A toy's hand pump needs two one-way valves, an inlet in its piston and an outlet in its foot. One piece should serve both.

- Each seat is a flat plastic face with six holes of 2.2 mm on a circle of 16 mm.
- A spigot in the middle is 7.9 mm across and 0.85 mm high. A washer of 12 mm is screwed down against it and holds the piece.
- The tighter of the two places is a round chamber of 23.6 mm.
- It opens on every stroke at a light suction and holds 3.5 bar the other way.
- Air only, with traces of grease.
- 100,000 a year, two in each pump.

A flat rubber ring does the whole job: clamped in the middle, it lifts at its rim and falls back over the holes. I cut it from NBR sheet, which stands the grease, on a steel-rule die; a flat shape needs no mould.

The sheet is 1 mm thick. The spigot is 0.85 mm high, so the washer squeezes the rubber by 15% and then stops, however hard the screw is driven. The bore is 8 mm, to slip over the spigot.

The holes reach out to a radius of 9.1 mm. At 22 mm across, the disc covers 1.9 mm beyond them and keeps 0.8 mm of room in the chamber. Back pressure pushes it into each hole with 0.35 × 3.8 = 1.3 N, a shear of 0.2 MPa round the hole's edge.

CAD program (build123d, mm):

```python
"""Valve disc."""

from math import radians, tan
from build123d import *

ADD = Mode.ADD
CUT = Mode.SUBTRACT
DISC_D = 22
DISC_BORE = 8
DISC_T = 1


def slope(angle):
    return tan(radians(angle))


def post(places, d, z0, z1, draft=0, mode=ADD, on=Pos()):
    """Round posts or holes, d across at z0; they narrow toward z1 by the draft."""
    upright = (Align.CENTER, Align.CENTER, Align.MIN)
    with Locations(*[on * Pos(x, y, z0) * Rot(0 if z1 > z0 else 180, 0, 0) for x, y in places]):
        if draft:
            Cone(d / 2, d / 2 - abs(z1 - z0) * slope(draft), abs(z1 - z0), align=upright, mode=mode)
        else:
            Cylinder(d / 2, abs(z1 - z0), align=upright, mode=mode)


O = [(0, 0)]

with BuildPart() as disc:
    post(O, DISC_D, 0, DISC_T)
    post(O, DISC_BORE, 0, DISC_T, mode=CUT)

result = disc.part
```
